Two of these carry the door of an outdoor box, 100,000 a year, each fixed without screws to the box's side. Measured behind the joint plane and out from the rim's face, it slides forward on two T-rails 27 mm apart (3 mm stem, 7 mm head from -2.5 to -0.5, ending at 17) to the rim's back at 9, over a wall that lies 4.8 mm in at that point and leans inward 1.25 degrees, and must lock in a 12 mm wide, 1 mm deep notch at the rim's front edge, undercut 15 degrees from 2 mm back. It holds a free-turning 3 mm hinge pin at (-5.5, 10.5), between door knuckles 17.9 mm apart; the seal pulls it forward with about 30 N for years, the door weighs under 5 N, and the door must swing past 180 degrees to rest on the wall behind.

The steady pull is forward, so a shoulder behind the rim carries it and the snap is left almost idle. PC-ABS suits the snap; the part is injection moulded along its rail slots, with slides for the ends and the pin hole.

The plate is 41 mm wide to span both rails, and slopes down from 8 mm above the rim's face at the front to a rounded back edge, which gives the door room to swing right round. A neck carries one middle knuckle, 17.3 mm wide and 10 mm across, with 0.3 mm of play at each end.

Between the rails a tongue 10 mm wide and 1.8 mm thick rides over the rim. Its 0.8 mm barb bends it over about 11.7 mm, a strain of 1.5 x 1.8 x 0.8 / 11.7² = 1.6%, once, at assembly. The pin hole is 0.2 mm over size and set back by half of that, so the play takes no squeeze from the seal.

The part in build123d (millimetres):

```python
"""Base leaf."""

from math import radians, tan
from build123d import *

RIM_DEPTH = 9
JOINT_GAP = 0.5
EDGE = 0.6
DRAFT = 0.6
BASE_DRAFT = 1.25
BAND_INSET = 3.8
BAND_STEP = 0.8
PANEL_INSET = BAND_INSET + BAND_STEP
LIP = 2
FITTING_WIDTH = 41
PLAY = 0.2
FLUTE_WIDTH, FLUTE_DEPTH, FLUTE_RUNOUT, FLUTE_END, FLUTE_FILLET = 4.8, 1.3, 0.6, -1, 0.5
HINGE_PIN = 3
RAIL_STEM, RAIL_HEAD, RAIL_PITCH, RAIL_FILLET, RAIL_LEAD = 3, 7, 27, 0.4, 0.5  # T-rails
RAIL_ROOT = -8
RAIL_UNDER = -2.5
RAIL_TOP = -0.5
BASE_RAIL = 17
RAIL_SPARE = 0.5  # a slot is longer than its rail, so that the rim takes the pull
SLOT_DRAFT, SOLE_PLAY = 1.2, 0.3
BARB_TIP, BARB_BACK, BARB_LAND, BARB, BARB_HOOK = 0.3, 1.8, 0.4, 0.8, 15  # snaps
TONGUE_LIFT = 0.1
TONGUE_THICK = 1.8


def base_wall(x):
    return -PANEL_INSET - x * tan(radians(BASE_DRAFT))


def eye(pivot):
    """The centre of a running hole: set back by its play, so that the pin bears as drawn and the gasket loses no squeeze."""
    return pivot[0] + PLAY / 2, pivot[1]


def snap_section(root):
    """A spring tongue that rides over the rim; its barb has a lead-in, and an undercut back that hooks into the rim's notch."""
    throat = BARB_BACK - (BARB + TONGUE_LIFT) * tan(radians(BARB_HOOK))
    rise = (root - throat) * tan(radians(DRAFT))
    return [(BARB_TIP, TONGUE_LIFT, 0), (BARB_BACK - BARB_LAND, -BARB, 0), (BARB_BACK, -BARB, 0), (throat, TONGUE_LIFT, 0),
            (root, TONGUE_LIFT + rise, 0), (root, TONGUE_LIFT + rise + TONGUE_THICK, 0), (BARB_TIP, TONGUE_THICK - rise, 0)]


HOOK_TOP = 8.5
SLOT_END = BASE_RAIL + RAIL_SPARE
HINGE_PIVOT = (-5.5, 10.5)
HINGE_KNUCKLE = 5
KNUCKLE_WIDTH = 17.3
BASE_LEAF_FRONT = 0.4
BASE_LEAF_END = 20.5
LEAF_TOP = 8
LEAF_CHANNEL = 14
TONGUE_WIDTH = 10
LEAF_SHOULDER = (RIM_DEPTH, -0.05, 0)  # the leaf rests on the rim from here to its front
LEAF_FLUTES = 5
LEAF_FLUTE_PITCH = 7.25
BASE_FLUTE_START = 6.5
BASE_LEAF_SECTION = [(BASE_LEAF_FRONT, 0.05, 0), LEAF_SHOULDER, *[(x, base_wall(x) + SOLE_PLAY, 0) for x in (RIM_DEPTH, BASE_LEAF_END)],
                     (BASE_LEAF_END, 4.4, 6), (BASE_LEAF_FRONT, LEAF_TOP, 0)]
NECK_SECTION = [(-6.5, 5.7, 0), (BASE_LEAF_FRONT, 3.35, 0), (BASE_LEAF_FRONT, LEAF_TOP, 0), (HINGE_PIVOT[0], LEAF_TOP + 0.1, 0)]
BASE_LEAF_CEILING = [(SLOT_END, 1, 0.5), (13.5, 1.2, 0), (13.5, 3.1, 1), (-12, 3.4, 0)]
LEAF_RAILS = [Pos(0, 0, z) for z in (RAIL_PITCH / 2, -RAIL_PITCH / 2)]


def bar(section, width, knuckle=None, pull=None, edge=0):
    """A section and its knuckle (centre, radius) drawn out along z; its ends are drafted from the plane pull, or rounded by edge."""
    with BuildPart() as block:
        with BuildSketch():
            with BuildLine():
                FilletPolyline([c[:2] for c in section], radius=[c[2] for c in section], close=True)
            make_face()
            if knuckle:
                with Locations(knuckle[0]):
                    Circle(knuckle[1])
        extrude(amount=width / 2, both=True)
        ends = faces().filter_by(Plane.XY)
        if pull:
            draft(ends, pull, DRAFT)
        if edge:
            fillet(ends.edges(), edge)
    return block.part


def rail(length, play=0):
    """The T-rail that the leaf slides onto, with a lead-in; with play, the slot that takes it."""
    end = Plane.YZ.offset(length)
    with BuildPart() as tee:
        with BuildSketch(end):
            with Locations((RAIL_ROOT, 0)):
                Rectangle(RAIL_UNDER - RAIL_ROOT, RAIL_STEM + 2 * play, align=(Align.MIN, Align.CENTER))
            with Locations((RAIL_UNDER, 0)):
                Rectangle(RAIL_TOP - RAIL_UNDER + play, RAIL_HEAD + 2 * play, align=(Align.MIN, Align.CENTER))
        extrude(amount=JOINT_GAP - length)
        draft(faces().filter_by(Plane.YZ, reverse=True), end, DRAFT)
        if play:
            draft(faces().sort_by(Axis.Y).filter_by(lambda face: face.normal_at().Y < -0.9)[1:], end, SLOT_DRAFT)
        fillet(edges().sort_by_distance((length / 2, RAIL_UNDER, 0))[:2], RAIL_FILLET)
        if not play:
            chamfer(faces().sort_by(Axis.X)[-1].edges(), RAIL_LEAD)
    return tee.part


def flutes(section, start, way, count, pitch):
    """Grip grooves that begin round at x = start, follow the section and run out over its end."""
    half, reach = FLUTE_WIDTH / 2, 25
    flare = half + reach * tan(radians(DRAFT))
    with BuildPart() as flute:
        with BuildSketch(Plane.XZ.offset(-FLUTE_END)):
            Polygon((start, way * half), (start, -way * half), (start + way * reach, -way * flare), (start + way * reach, way * flare), align=None)
            fillet(vertices().sort_by_distance((start, 0))[:2], half - 0.1)
        extrude(amount=FLUTE_END - HOOK_TOP - 1, taper=-DRAFT)
        add(Pos(-way * FLUTE_RUNOUT, -FLUTE_DEPTH) * bar(section, FITTING_WIDTH), mode=Mode.SUBTRACT)
        fillet(edges(Select.LAST).filter_by(lambda edge: edge.center().Y > FLUTE_END + 0.1), FLUTE_FILLET)
    return [Pos(0, 0, (n - (count - 1) / 2) * pitch) * flute.part for n in range(count)]


def tongue(root, width):
    return bar(snap_section(root), width, pull=Plane.YZ.reverse())


def barb_window(length, width, floor=-9):
    """The opening under a tongue, through which the mould forms its barb."""
    barb, throat, root = snap_section(length)[2:5]
    return bar([barb, throat, root, (length, floor - PLAY, 0), (BARB_BACK, floor, 0)], width, pull=Plane.YZ.reverse())


def leaf_hollow(ceiling):
    """What is cored out of a leaf, up to its plate: a channel for the tongue, and two rail slots."""
    front, end = ceiling[-1][0], ceiling[0][0]
    with BuildPart() as hollow:
        add(bar([(front, RAIL_ROOT, 0), (end, RAIL_ROOT, 0), *ceiling], LEAF_CHANNEL, pull=Plane.YZ))
        with Locations(*LEAF_RAILS):
            add(rail(end, PLAY))
            add(bar([(front, RAIL_TOP, 0), (end, RAIL_TOP, 0), *ceiling], RAIL_HEAD + 2 * PLAY, pull=Plane.YZ.offset(end)))
    return hollow.part


def middle_knuckle(section, knuckle=None):
    return bar(section, KNUCKLE_WIDTH, knuckle, Plane.YZ.offset(HINGE_PIVOT[0]).reverse())


with BuildPart() as leaf:
    add(bar(BASE_LEAF_SECTION, FITTING_WIDTH, edge=EDGE))
    add(middle_knuckle(NECK_SECTION, (HINGE_PIVOT, HINGE_KNUCKLE)))
    add([leaf_hollow(BASE_LEAF_CEILING), barb_window(BASE_LEAF_END, TONGUE_WIDTH)], mode=Mode.SUBTRACT)
    add(tongue(BASE_LEAF_END - LIP, TONGUE_WIDTH))
    add(flutes(BASE_LEAF_SECTION, BASE_FLUTE_START, 1, LEAF_FLUTES, LEAF_FLUTE_PITCH), mode=Mode.SUBTRACT)
    with Locations(eye(HINGE_PIVOT)):
        Hole((HINGE_PIN + PLAY) / 2)

result = leaf.part
```
